Background: the right handle of a bolt cutter turns on the left one and drives the right jaw through an adjustable link. This piece is that handle's head; 10,000 a year.

From the centre bolt's axis, +y to the jaws, +x outward:
- Centre bolt: 12.85 mm shank, in a slot 16.3 mm wide whose floor is 16.9 mm from the axis.
- Link: pivots on a 10 mm rivet at (48.2, −63.2). Its line runs towards the jaws, leaning 4.7° inward. It reaches 15 mm either side of that line, with cheeks 16.3 mm apart.
- Along the link's line from the rivet: at 44 mm a push screw bears inward, its tip 18.5 mm inside the line, with up to 35 kN. At 13 mm an M10 lock bolt enters from outside, ending 7.5 mm inside the line.
- Handle tube: mouth at (44.5, −87.5), leaning 4.7° outward, oval bore 30 × 19 mm, dimpled from the rear at 24 and 55 mm. It carries 1060 N, 708 mm from its mouth.
- Shut stop: 62 to 75 mm below the centre bolt, 1.4° outward.
- Rain and grit.

Everything here hangs off one lever, so I forge it in one piece from C45, quench and temper it to 30 HRC and paint it. The tang in the tube sees 1060 N × 708 mm on 1980 mm³, or 380 MPa, against a yield of about 720 MPa.

The eye is faced to 16 mm for the 16.3 mm slot and reaches at most about 14.4 mm from its axis, which clears the floor by 2.5 mm. The tongue inside the link is 15 mm thick, with only a small pad round the rivet faced to 16 mm. That keeps the facing of its sides to two pads.

The push screw's 35 kN needs a firm backing. A J-shaped rib, 25 mm thick, runs up the link's inner side and under its foot, with a 12 mm spot-face where the tip bears. A 15 mm neck joins the rib to the eye, and a 10 mm web below it carries the stop lug.

The lock bolt's thread runs to 12 mm inside the link's line, 4.5 mm beyond the bolt's end, so it can't bottom.

The model, in FreeCAD:

```python
"""Arm head."""

import FreeCAD as App
import Part
from FreeCAD import Vector
from math import degrees, radians, tan

TAIL_X = 42
TOGGLE = 12.5  # centre bolt below the tail bolts
SPLAY = 4.7  # lean of link, tangs and upper tubes
LUG_ANGLE = 1.4  # what each handle has left to close
MOUTH = (44.5, -87.5)  # where the right tube begins, from the centre bolt
DRAFT, EDGE_R, BLEND_R = 5, 1.5, 2
PIVOT_BORE = 13
JAW_T = 16
PITCH = {10: 1.5, 16: 2}  # ISO 261 coarse
RIVET_D = 10
RIVET_PLAY = 0.1
RIVET_BORE = RIVET_D + RIVET_PLAY
LINK_L, LINK_W = 76, 30
ADJUST_THREAD = 10
ADJUST_PITCH = PITCH[ADJUST_THREAD]
TAP_DRILL = ADJUST_THREAD - ADJUST_PITCH
PUSH_AT = 44
LOCK_AT = 13
PUSH_SEAT, LOCK_MOUTH, SEAT_D = -18.5, 5, 12  # spot-faces on the arm head
LOCK_TAP_END, LOCK_DRILL_END = -12, -15
OVAL_W = 36
OVAL_T = 25
TUBE_WALL = 3
SHOULDER_DRAFT = 3.5  # opens the seam between the tube and its head
ROOT_R = 2.5  # of the tang, and inside the tube's mouth, which is driven home on the shoulder
TANG_L, TANG_LEAD, TANG_DRAFT = 80, (3, 10), 7
DIMPLES, DIMPLE_R, DIMPLE_DEPTH = (24, 55), 8, 2.5  # in the rear of each tube
LEAN = App.Rotation(Vector(0, 0, 1), SPLAY)
LINK = App.Placement(Vector(TAIL_X, TOGGLE, 0), LEAN) * App.Placement(Vector(0, -LINK_L, 0), App.Rotation())
RIGHT_SOCKET = App.Placement(Vector(*MOUTH, 0), LEAN)


def at(frame, x, y):
    """A point of a turned frame, in the piece's own plan."""
    point = frame.multVec(Vector(x, y, 0))
    return point.x, point.y


WEB_T = 10
ARM_T = OVAL_T
TONGUE_T = 15
EYE_T = JAW_T
LUG = [(y * tan(radians(LUG_ANGLE)), -y, 2.5) for y in (62.5, 75)]  # its face points at the centre bolt
THROAT = (25, -76, 11)  # under each lug
EYE_R, EYE_PAD_R, RIVET_PAD_R = 14, 12, 8.5  # both pads are faced to the jaws' thickness
RIB_X, RIB_W, RIB_TOP, RIB_FOOT, RIB_DRAFT = -17, 12, 56.5, -14, 12  # rib and tongue lie about the link's rivet
ARM_RIB = [(RIB_X - RIB_W, RIB_TOP, 5), (RIB_X - RIB_W, -11, 20), (-22, -28, 0), (12.5, -28, 0), (12.5, RIB_FOOT, 0), (RIB_X, RIB_FOOT, 15), (RIB_X, RIB_TOP, 5)]
ARM_TONGUE = [(RIB_X - 4, -19, 0), (9, -19, 0), (9, 0, 20), (5, 23, 3), (RIB_X - 4, 23, 0)]
ARM_WEB = [(0, -5, 0), (6, -61, 2.5), *LUG, THROAT, (*at(RIGHT_SOCKET, -OVAL_W / 2, -2), 0), (*at(RIGHT_SOCKET, 0, -2), 0), (26, -68, 2), (20, -5, 0)]
ARM_NECK = [(-EYE_R, -EYE_R, 13), (3, -EYE_R, 10), (11, -9.5, 4), (*at(LINK, RIB_X - 0.5, 54), 0), (*at(LINK, RIB_X - 0.5, 79), 21), (-EYE_R, EYE_R, 13)]


def rounded(corners, inset=0, z=0):
    """The edges through corners (x, y, radius), given counter-clockwise, drawn in by inset."""
    points = [Vector(x, y, z) for x, y, _ in corners]
    turns = []
    for i, point in enumerate(points):
        r = corners[i][2]
        before = (point - points[i - 1]).normalize()
        after = (points[(i + 1) % len(points)] - point).normalize()
        n1 = Vector(-before.y, before.x, 0)
        n2 = Vector(-after.y, after.x, 0)
        mitre = (n1 + n2) * (1 / (1 + n1.dot(n2)))
        if r:
            if before.cross(after).z < 0:  # an inner bend
                r = -r
            centre = point + mitre * r
            middle = (n1 + n2).normalize()
            turns.append([centre - n * (r - inset) for n in (n1, middle, n2)])
        else:
            turns.append([point + mitre * inset])

    edges = []
    for turn, following in zip(turns, turns[1:] + turns[:1]):
        if len(turn) == 3:
            edges.append(Part.Arc(*turn).toShape())
        edges.append(Part.LineSegment(turn[-1], following[0]).toShape())
    return edges


def slot(width, thickness, y):
    """The edges of an upright oval, across the tang at y."""
    r = thickness / 2
    x = width / 2 - r
    return [
        Part.LineSegment(Vector(-x, y, -r), Vector(x, y, -r)).toShape(),
        Part.Arc(Vector(x, y, -r), Vector(x + r, y, 0), Vector(x, y, r)).toShape(),
        Part.LineSegment(Vector(x, y, r), Vector(-x, y, r)).toShape(),
        Part.Arc(Vector(-x, y, r), Vector(-x - r, y, 0), Vector(-x, y, -r)).toShape(),
    ]


def tapered(foot, top):
    """A solid between two parallel outlines, with flat and conical sides."""
    faces = [Part.Face(Part.Wire(foot)), Part.Face(Part.Wire(top))]
    for low, high in zip(foot, top):
        a, b = [low.valueAt(p) for p in (low.FirstParameter, low.LastParameter)]
        c, d = [high.valueAt(p) for p in (high.FirstParameter, high.LastParameter)]
        if isinstance(low.Curve, Part.Circle):
            sweep = degrees(low.LastParameter - low.FirstParameter)
            side = Part.LineSegment(a, c).toShape()
            faces.append(side.revolve(low.Curve.Center, low.Curve.Axis, sweep))
        else:
            faces.append(Part.Face(Part.makePolygon([a, b, d, c, a])))
    shell = Part.Shell(faces)
    if shell.Volume < 0:  # the faces look inward
        faces = shell.Faces
        for face in faces:
            face.reverse()
        shell = Part.Shell(faces)
    return Part.Solid(shell)


def drafted(corners, height, radius, angle=DRAFT, frame=App.Placement()):
    """A plan raised by height in its frame, narrowing by angle, its far edge rounded."""
    inset = height * tan(radians(angle))
    pad = tapered(rounded(corners), rounded(corners, inset, height))
    top = max(pad.Faces, key=lambda face: face.CenterOfMass.z)
    pad = pad.makeFillet(radius, top.Edges)
    pad.Placement = frame
    return pad


def round_pad(radius, height, centre=(0, 0)):
    """A drafted disc."""
    top = radius - height * tan(radians(DRAFT))
    return Part.makeCone(radius, top, height, Vector(*centre, 0))


def blend(shape, point, radius):
    """Rounds the edge whose middle is nearest to a point."""
    point = Vector(*point)
    edge = min(shape.Edges, key=lambda e: e.CenterOfMass.distanceToPoint(point))
    return shape.makeFillet(radius, [edge])


def with_tang(half, socket):
    """A whole handle head from its front half: trimmed at the shoulder, with the spigot that takes the tube."""
    width, thickness = OVAL_W - 2 * TUBE_WALL, OVAL_T - 2 * TUBE_WALL  # fills the oval
    lead_in, lead_l = TANG_LEAD
    tang = Part.Face(Part.Wire(slot(width, thickness, ROOT_R)))
    tang = tang.extrude(Vector(0, -(TANG_L - lead_l + ROOT_R), 0))
    # the lead runs past the tip, which is then cut to a ridge
    inset = (lead_l + 1) * lead_in / lead_l
    lead = tapered(
        slot(width, thickness, lead_l - TANG_L),
        slot(width - 2 * inset, thickness - 2 * inset, -TANG_L - 1),
    )
    ridge_y = OVAL_T * tan(radians(TANG_DRAFT)) - TANG_L
    ridge = [(-TANG_L, 0), (ridge_y, -OVAL_T), (OVAL_T, -OVAL_T), (OVAL_T, OVAL_T), (ridge_y, OVAL_T), (-TANG_L, 0)]
    ridge = Part.Face(Part.makePolygon([Vector(-OVAL_W, y, z) for y, z in ridge]))
    ridge = ridge.extrude(Vector(2 * OVAL_W, 0, 0))
    tang = tang.fuse(lead).removeSplitter().common(ridge)
    # punches that dimple the tube, in the rear
    for y in DIMPLES:
        centre = Vector(0, -y, -(OVAL_T / 2 + DIMPLE_R - DIMPLE_DEPTH))
        tang = tang.cut(Part.makeSphere(DIMPLE_R + TUBE_WALL, centre))
    tang.Placement = socket

    below = Part.makeBox(100, 50, 100, Vector(-50, -50, -50))
    below.Placement = socket * App.Placement(Vector(), App.Rotation(Vector(1, 0, 0), -SHOULDER_DRAFT))
    half = half.cut(below)
    head = half.fuse(half.mirror(Vector(0, 0, 0), Vector(0, 0, 1))).removeSplitter()
    head = head.fuse(tang).removeSplitter()
    to_socket = socket.inverse()

    def at_root(edge):
        centre = to_socket.multVec(edge.CenterOfMass)
        return abs(centre.x) < 14 and abs(centre.y) < 1 and abs(centre.z) < 11

    return head.makeFillet(ROOT_R, [edge for edge in head.Edges if at_root(edge)])


def arm_forging():
    half = drafted(ARM_WEB, WEB_T / 2, EDGE_R)
    half = half.fuse(drafted(ARM_RIB, ARM_T / 2, BLEND_R, RIB_DRAFT, LINK)).removeSplitter()
    # along the rib's long side, where it stands on the web
    side_x = RIB_X - RIB_W + WEB_T / 2 * tan(radians(RIB_DRAFT))
    foot = (*at(LINK, side_x, 22), WEB_T / 2)
    half = blend(half, foot, BLEND_R)

    half = half.fuse(drafted(ARM_NECK, TONGUE_T / 2, EDGE_R)).removeSplitter()
    half = half.fuse(drafted(ARM_TONGUE, TONGUE_T / 2, EDGE_R, frame=LINK)).removeSplitter()
    # round the inner bend of the rib, where it stands on the tongue
    bend = (*at(LINK, -12.6, -9.6), TONGUE_T / 2)
    half = blend(half, bend, BLEND_R)

    half = half.fuse(round_pad(EYE_PAD_R, EYE_T / 2)).removeSplitter()
    half = half.fuse(round_pad(RIVET_PAD_R, EYE_T / 2, at(LINK, 0, 0))).removeSplitter()
    return with_tang(half, RIGHT_SOCKET)


def bore(diameter, centre=(0, 0)):
    """A cutter right through the head."""
    return Part.makeCylinder(diameter / 2, 2 * ARM_T, Vector(*centre, -ARM_T))


def drill(x, y, diameter, depth):
    """A cutter that runs outward from a point of the link's frame."""
    cutter = Part.makeCylinder(diameter / 2, depth, Vector(x, y, 0), Vector(1, 0, 0))
    cutter.Placement = LINK * cutter.Placement
    return cutter


head = (
    arm_forging()
    .cut(bore(PIVOT_BORE))
    .cut(bore(RIVET_BORE, at(LINK, 0, 0)))
    .cut(drill(PUSH_SEAT, PUSH_AT, SEAT_D, 5))
    .cut(drill(LOCK_MOUTH, LOCK_AT, SEAT_D, 5))
    .cut(drill(LOCK_TAP_END, LOCK_AT, ADJUST_THREAD, LINK_W))
    .cut(drill(LOCK_DRILL_END, LOCK_AT, TAP_DRILL, LINK_W))
    .removeSplitter()
)

result = head
Part.show(result)
```
